- Holds a small camera on top of a robot's torso, looking down at the table in front.
- Datum: the middle of the torso's top pad; x forward, z up. The pad ends at x = 40.
- Pad: two M5 threads at y = ±22. Lifting eyes stand at y = ±55 and reach 18 mm toward the middle.
- Camera: 130 g, body 42 × 29 × 29 mm, with a lens 28 mm across that stands 30 mm out. It is held by one side, with two M3 threads 18 mm apart along the line of sight.
- Line of sight: 50° below the level; the pad must stay out of the view.
- The torso starts and stops quickly, with about 3 m/s² at the camera.
- One a robot: 200 a year.

The camera is held by its side, so one upright wall beside it is enough: a 1.9 mm steel sheet, laser-cut and bent once, then zinc-plated.

The foot is 64 × 28 mm and takes both M5 screws. Its upright leg stands at y = 36, 1 mm clear of the lifting eye's ring, with the camera on the inner side.

The leg turns forward at the top and puts the camera's middle 28 mm ahead and 50 mm up. At 50° the lens then ends 28 + 51 × cos 50° = 61 mm ahead, past the pad's edge at 40. The two camera holes are cut on a 50° line, so the laser sets the angle and nobody has to adjust it.

Even with its full weight of 1.3 N pushing sideways, the camera moves the 28 mm wide leg by only about 0.02 mm.

The part in CadQuery (millimetres):

```python
"""Camera bracket. The origin is the bend's outer corner, which lies on the pad at the brief's y = 36. Here x runs along the brief's y, forward is -y, and z is up."""

import cadquery as cq

CLEARANCE = {2: 2.4, 2.5: 2.9, 3: 3.4, 4: 4.5, 5: 5.5, 6: 6.6}
SHEET = 1.9
CAMERA_SCREW_PITCH = 44
CAMERA_HEIGHT = 50
CAMERA_BRACKET = (64, 28)
CAMERA_AHEAD, CAMERA_TILT = 28, 50  # it looks down past the shoulders, and sees from 26 to 74 degrees below the level: tray and table


def angle_section(foot, reach):
    """A sheet angle with its outer corner at the origin: the foot along -x, the leg along +y."""
    return [(0, 0), (0, reach), (-SHEET, reach), (-SHEET, SHEET), (-foot, SHEET), (-foot, 0)]


foot, width = CAMERA_BRACKET
top, under, tip = CAMERA_HEIGHT + width / 2, CAMERA_HEIGHT - width / 2, -CAMERA_AHEAD - width / 2

angle = (
    cq.Workplane("XZ")
    .polyline(angle_section(foot, under / 2)).close()
    .extrude(width / 2, both=True)
    .edges(cq.selectors.NearestToPointSelector((0, 0, 0))).fillet(2 * SHEET)
    .edges(cq.selectors.NearestToPointSelector((-SHEET, 0, SHEET))).fillet(SHEET)
)

arm = (
    cq.Workplane("YZ")
    .polyline([(width / 2, under / 2), (width / 2, top), (tip, top), (tip, under), (-width / 2, under), (-width / 2, under / 2)]).close()
    .extrude(-SHEET)
)
for y, z, radius in [(width / 2, top, 24), (tip, top, 10), (tip, under, 10), (-width / 2, under, 8)]:
    arm = arm.edges(cq.selectors.NearestToPointSelector((-SHEET / 2, y, z))).fillet(radius)

bracket = angle.union(arm)

# foot
bracket = (
    bracket.copyWorkplane(cq.Workplane("XY", origin=(0, 0, SHEET)))
    .pushPoints([(6 - foot, 0), (6 - foot + CAMERA_SCREW_PITCH, 0)])
    .hole(CLEARANCE[5], SHEET)
)

# camera
bracket = (
    bracket.copyWorkplane(cq.Workplane("YZ", origin=(0, -CAMERA_AHEAD, CAMERA_HEIGHT)))
    .polarArray(18 / 2, CAMERA_TILT, 360, 2)
    .hole(CLEARANCE[3], SHEET)
)

result = bracket
```
